In a clamp-on current meter, two cores close a magnetic ring round a cable. This one stays still and carries the winding. Datum: x from the meter's centre line, y from its foot, z from the core's mid-plane.

Requirements:
- Winding: 2,000 turns, needing 14.4 V at 600 A and 50 Hz. Its bobbin slides on from +x and sits from x −16.7 to 16.3, centred on y 137.6. The bore is 10.9 (z) by 5.2 (y) at the ends and 10.6 by 4.9 in the middle.
- Other core: meets this one in planes at x 0.75 (top, y 199.5 to 205.7) and x 16.7 (bottom, y 135.2 to 140).
- Jaw cavity beside the cable: x −25.8 to −15.9, with an insulating liner 0.8 thick to fit in it too.
- The joints must close without hand fitting.
- Quantity: 100,000 a year.

Alternating flux calls for thin sheets, and this quantity pays for a die, so the core is stamped from 0.35 mm M270-35A and interlocked. Coating, burrs and gaps leave 95 to 97% of a stack as steel, so thirty sheets would make 10.8 to 11.1 mm and jam in the bobbin's narrowest 10.6. Twenty-eight make 10.1 to 10.3 mm, which slides through. The 10.5 mm drawn is the most that a stack may measure; from thicker strip the die stacks fewer sheets.

The leg is straight, 4.8 mm high and 33.7 long from the limb to its end face, so a finished coil can be pushed on from the open end. Its 28 sheets give 4.8 × 9.8 ≈ 47 mm² of steel, which carries 14.4 / (4.44 × 50 × 2,000 × 47 × 10⁻⁶) ≈ 0.69 T, well short of saturation and with room for leakage flux.

Beside the cable the limb is 6.6 mm wide, from x −23.6 to −17, which leaves space for the liner on both sides. It curves over to a tip 6.2 mm high. The tip and the leg's end are parallel planes. They are stamped with stock and ground after stacking, so that the sheets' edges form flat faces that close on the other core without fitting.

The part in build123d (millimetres):

```python
"""Fixed core."""

from functools import cache
from build123d import *

JAW_OUT = 27.4
JAW_IN = 14.3
ARCH_Y, ARCH = 166.3, [(54, 41), (18.5, 49)]  # radius and angle of the outer arcs
WINDOW_Y, WINDOW_TOP = 168, (3.4, 196.8)
CORE_OUT, CORE_IN, CORE_TOP, STACK = 3.8, 2.7, 2.4, 10.5  # depth under the jaw's outer side, inner side and crown
LEG_Y, LEG_H, HEEL_X, TIP_X = 137.6, 4.8, 16.7, 0.75
CORE_KNEE = (20.2, LEG_Y - LEG_H / 2), (JAW_OUT - CORE_OUT, 143.5)
SET_BACK_X, SET_BACK_Y = 18.3, 149  # above its heel the moving core steps back behind the jaw's wall


def slabs(w, h, *places, r=0):
    with BuildSketch() as sketch, Locations(*places):
        RectangleRounded(w, h, r) if r else Rectangle(w, h)
    return sketch.sketch


def area(x0, x1, y0, y1):
    return slabs(x1 - x0, y1 - y0, ((x0 + x1) / 2, (y0 + y1) / 2))


def grown(outline, by):
    """The outline moved out by so much, in lines and true arcs."""
    if not by:
        return outline
    wire = outline.face().outer_wire().offset_2d(by, kind=Kind.INTERSECTION)
    edges = [e if e.geom_type in (GeomType.LINE, GeomType.CIRCLE) else Edge.make_three_point_arc(e @ 0, e @ 0.5, e @ 1) for e in wire.edges()]
    with BuildSketch() as sketch:
        make_face(edges)
    return sketch.sketch


def corners(sketch, *points):
    return [sketch.vertices().sort_by_distance((*p, 0))[0] for p in points]


@cache
def arch(knee, out=0, top=0):
    """The right half of the jaws' outline, so far under their side and their crown."""
    start = (JAW_OUT - out, ARCH_Y + out - top)
    with BuildSketch() as outside:
        with BuildLine():
            Polyline((-20, knee[0][1]), *knee, start)
            side = JernArc(start, (0, 1), ARCH[0][0] - out, ARCH[0][1])
            crown = JernArc(side @ 1, side % 1, ARCH[1][0] - out, ARCH[1][1])
            Polyline(crown @ 1, (-20, (crown @ 1).Y), (-20, knee[0][1]))
        make_face()
    return outside.sketch


@cache
def window():
    with BuildSketch() as inside:
        with BuildLine():
            Polyline(WINDOW_TOP, (-25, WINDOW_TOP[1]), (-25, LEG_Y + LEG_H / 2 + CORE_IN), (JAW_IN, LEG_Y + LEG_H / 2 + CORE_IN), (JAW_IN, WINDOW_Y))
            TangentArc((JAW_IN, WINDOW_Y), WINDOW_TOP, tangent=(0, 1))
        make_face()
        fillet(corners(inside, WINDOW_TOP), 2.5)
    return inside.sketch


@cache
def core_half(by=0):
    """The right half of the core's ring, grown by so much."""
    return grown(arch(CORE_KNEE, CORE_OUT, CORE_TOP), by) - grown(window(), CORE_IN - by)


def core_outline(moving, stock=0):
    """The fixed core carries the straight leg; both are ground at tip and heel."""
    if moving:
        knee, recess = area(HEEL_X, JAW_OUT - CORE_OUT, LEG_Y - LEG_H / 2, SET_BACK_Y), area(0, SET_BACK_X, LEG_Y + LEG_H / 2, SET_BACK_Y)
        return core_half() + knee - recess - area(-30, TIP_X - stock, 120, 220) - area(-30, HEEL_X - stock, 120, WINDOW_Y)
    return core_half().mirror(Plane.YZ) - area(HEEL_X + stock, 30, 120, 220) - area(TIP_X + stock, 30, WINDOW_Y, 220)


stock = 0

with BuildPart() as core:
    extrude(core_outline(False, stock), STACK / 2, both=True)

result = core.part
```
